Joint between pivot, beam and bow arm. Datum: pivot axis, and the hub's right face, which runs 2 mm beside a housing of 62 radius. All in mm.

- **Shaft:** 25 diameter, enters 54 deep from the right; pulled home by an M10 screw with a 36 washer from the left.
- **Beam:** a tube starting 83 behind the axis, inside 134 wide and 34 high, centred 28 left of the face, its floor 32 below the axis. M8 screws come up through the floor 112 and 180 behind, 18 and 53 left; 6 mm pins at 96 and 192 behind, 35 left.
- **Bow arm:** flat joint 100 left of the face; M8 at ±30 both ways, pins 38 behind and 50 ahead.

The drawn string pulls the bow backward with 222 N, 178 left of the face and 118 above the axis. The beam's end brings 350 N. Provide four M4 accessory threads in front. Two a year.

All three joints must stay true to one another, and at two a year a solid piece is simpler than a welded one. The hub is milled from a 6061 block.

Its round end has the housing's 62 mm radius and is 100 mm wide. A 25 mm bore takes the shaft, and a 40 mm well from the left takes washer and screw.

A tongue 70 mm wide and 33.7 mm high slides into the tube with 0.3 mm to spare and reaches 117 mm in. Screws from below pull it onto the tube's floor. A round dowel locates it; the second pin is a diamond, since the tube's holes come from a jig. At the first screws, bow and beam bend it with about 69 N·m vertically: 69,000 / 10,200 mm³ = 6.8 MPa. Radii of 12 mm ease the tongue's root.

The model, in FreeCAD:

```python
"""Hub. The origin lies on the pivot axis, 28 left of the hub's right face; +x points ahead, +y left and +z up."""

import math
import FreeCAD as App
import Part
from FreeCAD import Vector

UP = Vector(0, 0, 1)
AFT = Vector(-1, 0, 0)
LEFT = Vector(0, 1, 0)
RIGHT = Vector(0, -1, 0)
DOWEL_FIT = 0.02  # holes for dowels are reamed so much under size where they are pressed in
DIAMOND_SHANK = 4
LEAD_IN = 0.5


def grid(xs, ys, zs):
    xs, ys, zs = (v if isinstance(v, (list, tuple)) else [v] for v in (xs, ys, zs))
    return [Vector(x, y, z) for x in xs for y in ys for z in zs]


def both(half, middle=0):
    return [middle - half, middle + half]


PIVOT_R = 62
PIVOT_GAP = 2
BEARING_BORE = 25
SHAFT_SEAT = 55
RIM_SCREWS = grid(PIVOT_R - 0.2, both(13), 0)
HEAD_Y = -30
SPINE_W = (-40, 9)
SPINE_WALL = 8
SPINE_STOCK = 1
HUB_W = 100
HUB_FACE_Y = HEAD_Y + PIVOT_GAP + HUB_W
TONGUE_W = 70
ROOT_R = 12
TONGUE_SCREWS = grid([-180, -112], [-10, 25], SPINE_W[0])
# The first is a round dowel, which locates, and the second a diamond pin, which only clocks.
TONGUE_DOWELS = grid([-192, -96], 7, SPINE_W[0] + SPINE_WALL)
HUB_RIM = App.Placement(Vector(0, HEAD_Y + PIVOT_GAP + HUB_W / 2, 0), App.Rotation(LEFT, 25))
BOW_ARM_Y = HUB_FACE_Y + 34
BOW_ARM_SCREWS = grid(both(30), BOW_ARM_Y - 9, both(30))
BOW_ARM_DOWELS = grid([-38, 50], HUB_FACE_Y, 0)


def holes(points, way, d, depth):
    return [Part.makeCylinder(d / 2, depth, p, way) for p in points]


def countersink(points, way, d, depth):
    return [Part.makeCone(d / 2, d / 2 - depth, depth, p, way) for p in points]


def seat(point, way, d, depth):
    """A bore with its lead-in."""
    return holes([point], way, d, depth) + countersink([point], way, d + 2 * LEAD_IN, 2 * LEAD_IN)


def tapped(points, way, d, length):
    """Threads, drilled on past the screws' tips."""
    return holes(points, way, d, length + d + 1)


def pressed(points, way, d, length, beyond=8):
    """Tight holes, reamed on past the dowels' ends."""
    return holes([p - way * (length / 2) for p in points], way, d - DOWEL_FIT, length + beyond)


def pivot_eye(width, y):
    """The seat of a pivot shaft, and the well of its end screw."""
    return (seat(Vector(0, y, 0), LEFT, BEARING_BORE, width)
            + holes([Vector(0, y + SHAFT_SEAT, 0)], LEFT, 40, width))


def rim_holes(at):
    """Four threads for accessories in a round end; countersunk screws close them."""
    tools = []
    for angle in both(8):
        place = at * App.Placement(Vector(0, 0, 0), App.Rotation(LEFT, angle))
        way = place.Rotation.multVec(AFT)
        points = [place.multVec(p) for p in RIM_SCREWS]
        tools += countersink([p - way * 0.5 for p in points], way, 10.2, 3.2)
        tools += tapped(points, way, 4, 12)
    return tools


def root(y, z, side):
    """The fillet between the tongue's face at z and the rim: its ends on the face and on the rim, and its middle."""
    cz = z + side * ROOT_R
    cx = -math.sqrt((PIVOT_R + ROOT_R) ** 2 - cz ** 2)
    centre = Vector(cx, y, cz)
    k = PIVOT_R / (PIVOT_R + ROOT_R)
    on_face = Vector(cx, y, z)
    on_rim = Vector(cx * k, y, cz * k)
    toward = (on_face - centre) + (on_rim - centre)
    toward.normalize()
    return on_face, centre + toward * ROOT_R, on_rim


y, low, high = HEAD_Y + PIVOT_GAP, SPINE_W[0] + SPINE_WALL, SPINE_W[1] + SPINE_STOCK - SPINE_WALL - 0.3

low_face, low_middle, low_rim = root(y, low, -1)
high_face, high_middle, high_rim = root(y, high, 1)
edges = [
    Part.Arc(high_rim, Vector(PIVOT_R, y, 0), low_rim).toShape(),
    Part.Arc(low_rim, low_middle, low_face).toShape(),
]
edges += Part.makePolygon([
    low_face,
    Vector(-197, y, low),
    Vector(-200, y, low + 3),
    Vector(-200, y, high - 3),
    Vector(-197, y, high),
    high_face,
]).Edges
edges.append(Part.Arc(high_face, high_middle, high_rim).toShape())
side = Part.Face(Part.Wire(edges))

hub = side.extrude(LEFT * TONGUE_W)
hub = hub.fuse(Part.makeCylinder(PIVOT_R, HUB_W - TONGUE_W, Vector(0, y + TONGUE_W, 0), LEFT)).removeSplitter()

tools = pivot_eye(HUB_W, y)
tools += tapped(TONGUE_SCREWS, UP, 8, 20)
tools += tapped(BOW_ARM_SCREWS, RIGHT, 8, 40)
tools += pressed(TONGUE_DOWELS[:1], UP, 6, 14)
tools += holes(TONGUE_DOWELS[1:], UP, DIAMOND_SHANK - DOWEL_FIT, 14 / 2 + 8)
tools += pressed(BOW_ARM_DOWELS, RIGHT, 6, 14)
tools += rim_holes(HUB_RIM)
for tool in tools:
    hub = hub.cut(tool)

result = hub.removeSplitter()
Part.show(result)
```
